The right flank of a toy sports car, door and front wing in one, swings out as the robot's arm and is the face that buyers see. From the front-axle line, with x outward from the mounting face of the wheel housing behind it, two 2.6 mm screws come through that face at 37 behind and 2 below, and at 62 behind and 20.3 above; the housing's round cup, 30.2 mm in radius, must stay open for the wheel, a mirror needs its 3 mm peg held at 52 behind and 30 above, and the closed arm rests its lower rear edge on a stop at x 1, 103 to 107 behind and 10 to 12 below. The bodywork around it leaves 150 mm behind the axle, 41 ahead, 20 below, 55 above and 30 outward, but the hood's edge slopes back to 24 ahead at 33 above, and the tail's edge runs from 126 behind at 21 above to 112 behind at 12 below; arms get pushed and dropped, and 100,000 a year are needed in the car's colour.

A large visible shell that gets knocked calls for ABS: it is tough, moulds with a good surface and takes paint. The skin is 2 mm thick and creased like pressed bodywork.

No screw may show, so two long posts run in from the skin to the housing's face, with pilot holes for screws from behind. Holes 12 mm deep would do for the screws, but they leave the posts solid for the last 6.6 mm (front) and 4.1 mm (rear) before the skin: 6.2 mm of plastic behind a 2 mm skin, which leaves sink marks in the painted face. So the holes run on into the skin, about 19 mm deep in the front post and 16.7 mm in the rear one, and leave 1.4 mm before the painted face. Their core pins are slender, 1.7 mm thick at the end, so they are hardened inserts that can be replaced, and the first mouldings must show that the melt doesn't bend them. The post walls are about 2.2 mm, still thicker than the skin and well over the 1.2 mm (60% of it) that keeps sinks away, so a groove 0.6 mm deep and 1 mm wide also runs round the foot of each post; its corners, drawn sharp, are rounded by 0.2 mm in the mould. The thickest spot where post and skin meet is then 2.3 to 2.4 mm across, against 2.6 mm without this thinning and 2.2 mm with a 1.2 mm wall. Toward the wheel the front post stands behind the flare, and there it is 3.1 mm, but the flare itself is 3.2 mm thick beside it, so the post adds no thicker spot. The first painted mouldings must show that no mark is left. The wheel opening has a radius of 30.4 mm, just over the inside of the housing's cup, and a flare stands proud round it.

Along the bottom a sill 72 mm long turns inward. It stiffens the free lower edge, and its inner edge, 1 mm from the mounting face, is what meets the stop when the arm closes. So the stop never touches the painted outside.

Posts, sill and opening all lie along x, so the door draws sideways without slides. The outline has 0.7° of draft. The gate sits on the sill's inner edge, out of sight. The mirror's peg fits a 3.06 mm hole, close enough to glue.

The part in FreeCAD (millimetres):

```python
"""Right door, where it sits on the standing robot: x outward from the robot's middle, y ahead, z up from the floor.
The front-axle line lies at y = 106, z = 232, and the housing's mounting face at x = 121."""

import math
import FreeCAD as App
import Part
from FreeCAD import Vector

WALL = 2.0
DRAFT = 1.0
SCREW_PILOT = 2.1
BOSS_D = 5.6
FRONT_AXLE = (106.0, 232.0)


def spot(axis, u, v, h):
    """The point at h along an axis; (u, v) are the other two coordinates in x, y, z order."""
    return Vector(*{"x": (h, u, v), "y": (u, h, v), "z": (u, v, h)}[axis])


def polar(centre, radius, angle):
    return (centre[0] + radius * math.cos(math.radians(angle)), centre[1] + radius * math.sin(math.radians(angle)))


def heading(a, b):
    return math.degrees(math.atan2(b[1] - a[1], b[0] - a[0]))


def lean(length, draft=DRAFT):
    return abs(length) * math.tan(math.radians(draft))


def inset(points, by, closed=True):
    """A polygon moved inward; an open line moved to its right."""
    count = len(points)
    turn = 1 if closed and sum(a[0] * b[1] - b[0] * a[1] for a, b in zip(points, points[1:] + points[:1])) > 0 else -1
    normals = [polar((0, 0), 1, heading(points[i], points[(i + 1) % count]) + 90 * turn) for i in range(count)]
    out = []
    for i, (u, v) in enumerate(points):
        m = normals[i - 1] if closed or i else normals[0]
        n = normals[i] if closed or i < count - 1 else normals[i - 1]
        k = by / (1 + m[0] * n[0] + m[1] * n[1])
        out.append((u + k * (m[0] + n[0]), v + k * (m[1] + n[1])))
    return out


def closed_by(faces):
    return Part.makeSolid(Part.makeShell(faces))


def facet(loop):
    return Part.Face(Part.makePolygon([*loop, loop[0]]))


def prism(axis, outline, a, b, draft=DRAFT):
    """An outline drawn at a and extruded to b, leaning in by the draft."""
    low = [spot(axis, *p, a) for p in outline]
    high = [spot(axis, *p, b) for p in inset(outline, lean(b - a, draft))]
    sides = [facet([low[i - 1], low[i], high[i], high[i - 1]]) for i in range(len(low))]
    return closed_by([facet(low), facet(high), *sides])


def peg(at, d, a, b, draft=DRAFT):
    """A round boss or hole along x, d across at a, tapering toward b."""
    cone = Part.makeCone(d / 2, d / 2 - lean(b - a, draft), abs(b - a))
    cone.Placement = App.Placement(Vector(a, *at), App.Rotation(Vector(0, 1, 0), math.copysign(90, b - a)))
    return cone


def lobes(circles, a, b, draft=DRAFT):
    """The belt line round circles (y, z, radius), listed anticlockwise, extruded along x from a to b with draft."""
    count = len(circles)
    ways = [heading(p, q) - math.degrees(math.acos((p[2] - q[2]) / math.dist(p[:2], q[:2]))) for p, q in zip(circles, circles[1:] + circles[:1])]
    turns = [(ways[i] - ways[i - 1]) % 360 for i in range(count)]
    rings = []
    faces = []
    for h, more in ((a, 0), (b, -lean(b - a, draft))):
        arcs = [[Vector(h, *polar(c, c[2] + more, ways[i - 1] + turns[i] * t)) for t in (0, 0.5, 1)] for i, c in enumerate(circles)]
        edges = []
        for i, arc in enumerate(arcs):
            edges += [Part.Arc(*arc).toShape(), Part.makeLine(arc[2], arcs[(i + 1) % count][0])]
        rings.append(arcs)
        faces.append(Part.Face(Part.Wire(edges)))
    low, high = rings
    for i, c in enumerate(circles):
        after = (i + 1) % count
        faces.append(Part.makeLine(low[i][0], high[i][0]).revolve(Vector(0, c[0], c[1]), Vector(1, 0, 0), turns[i]))
        faces.append(facet([low[i][2], low[after][0], high[after][0], high[i][2]]))
    return closed_by(faces)


def crowned(points, crowns):
    """The closed line through points; each side bulges to its left by its share in crowns."""
    edges = []
    for a, b, crown in zip(points, points[1:] + points[:1], crowns):
        if crown:
            bulge = Vector(a.z - b.z, 0, b.x - a.x) * (2 * crown)
            curve = Part.BezierCurve()
            curve.setPoles([a, (a + b) * 0.5 + bulge, b])
            edges.append(curve.toShape())
        else:
            edges.append(Part.makeLine(a, b))
    return Part.Wire(edges)


def screw_post(at, root, tip, deep):
    """A boss from root to tip, and the pilot hole in its tip."""
    way = math.copysign(1, tip - root)
    return peg(at, BOSS_D + 2 * lean(tip - root), root, tip), peg(at, SCREW_PILOT, tip + way * 0.2, tip - way * deep, 0.6)


DOOR_X = 143.5
DOOR_ROWS = [  # y from the front axle; then top edge, shoulder, lower crease and hem, from DOOR_X and the axle's height
    (-140, [(-18.5, 47), (-4, 42), (-10, 14), (-15, -18)]),
    (-99, [(-15.5, 40), (-4.5, 33), (-7.5, 10), (-12.5, -18)]),
    (-60, [(-12.5, 33.5), (-4.5, 26), (-5, 8), (-8.5, -18)]),
    (-30, [(-14, 35), (-4, 28.5), (-1, 10), (-2, -18)]),
    (-2, [(-17, 36.6), (-2.5, 33.6), (0.5, 12), (0, -18)]),
    (22, [(-16, 34.6), (-3, 29.5), (0, 10), (-0.5, -18)]),
    (42, [(-14, 26), (-6, 19), (-3, 4), (-3, -18)]),
]
DOOR_CROWNS = [0.025, 0.025, 0.015]
DOOR_SIDE = [(-132, 50), (-137, 41.5), (-127, 31), (-114.5, 1), (-113, -4), (-108.5, -12), (-30, -13), (38.5, -16), (39, 3), (35.5, 18.5), (27, 30), (15, 36.5), (5, 50)]
SKIRT_LEDGES = [(-12.2, -9.6, -4.5), (-3.5, -1.2, -7)]  # bottom, top, and how far out each stands
SIDE_MARKER = [(29.8, 10.8), (35.5, 10.8), (35, 13.2), (28.8, 13.2)]
HOUSING_X = 119.0
HOUSING_R = 30.2
SILL_X = HOUSING_X + 3  # inner edge of the door's sill
DOOR_SCREWS = [(69.0, 230.0), (44.0, 252.3)]
POST_SKIN, GROOVE_D = 1.4, BOSS_D + 2.8  # skin left before the posts' holes and under the groove round each foot, and the groove's outer diameter
MIRROR_Y, MIRROR_PEG = 54.0, 262.0


def door_form(wall=0.0):
    """The door's body as far in as its top edge; with wall, the room behind its skin."""
    wires = []
    for y, line in DOOR_ROWS:
        line = inset(line, wall, closed=False)
        (xa, za), (xb, zb) = line[:2]
        top = (xa + (xa - xb) * 0.25 * bool(wall), za + (za - zb) * 0.25 * bool(wall))
        hem = (line[-1][0], line[-1][1] - 2 * bool(wall))
        points = [top, *line[1:-1], hem, *([(-40, hem[1]), (-40, top[1])] if wall else [(min(top[0], hem[0] - 3), hem[1])])]
        wires.append(crowned([Vector(DOOR_X + x, FRONT_AXLE[0] + y, FRONT_AXLE[1] + z) for x, z in points], DOOR_CROWNS + [0, 0, 0]))
    return Part.makeLoft(wires, True, False, False, 8)


y, z = FRONT_AXLE
body = door_form()
mid_skin = door_form(WALL / 2)
post_room = door_form(POST_SKIN)

posts, pilots = zip(*(screw_post(at, DOOR_X, HOUSING_X + WALL, DOOR_X - HOUSING_X - WALL) for at in DOOR_SCREWS))
pilots = [pilot.common(post_room) for pilot in pilots]  # they run on into the skin, so that no solid foot leaves a sink mark
grooves = [peg(at, GROOVE_D, DOOR_X - 10, DOOR_X).common(post_room) for at in DOOR_SCREWS]  # corners rounded 0.2 in the mould
ledges = []
for a, b, out in SKIRT_LEDGES:
    ledge = prism("x", [(y - 115, z + a), (y - 34, z + a - 0.6), (y - 34, z + b - 0.6), (y - 115, z + b)], DOOR_X - 17, DOOR_X + 1, 0.6)
    reach = prism("z", [(110, y - 118), (DOOR_X + out, y - 118), (DOOR_X + out + 3, y - 30), (110, y - 30)], 200, 250, 0)
    ledges.append(ledge.common(reach))
flare = peg(FRONT_AXLE, 2 * HOUSING_R + 21, DOOR_X - 8, DOOR_X + 3, 32).common(body.translated(Vector(1.2, 0, -0.7)))
sill = prism("x", [(y - 107, z - 12), (y - 35, z - 12.9), (y - 35, z - 10.7), (y - 107, z - 9.8)], DOOR_X, SILL_X, 0.6)
marker = prism("x", [(y + u, z + v) for u, v in SIDE_MARKER], DOOR_X - 8, DOOR_X + 3).common(body.translated(Vector(1.8, 0, 0)))

room = door_form(WALL).fuse(grooves)
door = body.fuse([flare, marker, *ledges]).cut(room)
door = door.fuse([feature.common(mid_skin) for feature in (*posts, sill)])
door = door.common(prism("x", [(y + u, z + v) for u, v in DOOR_SIDE], 146, 110, 0.7))
arch = lobes([(y, z, HOUSING_R + 0.2), (y, z - 40, HOUSING_R + 1.7)], DOOR_X + 4, HOUSING_X)
mirror_hole = Part.makeCylinder(3.06 / 2, 20, Vector(125, MIRROR_Y, MIRROR_PEG), Vector(1, 0, 0))
door = door.cut([arch, *pilots, mirror_hole])

result = door.removeSplitter()
Part.show(result)
```
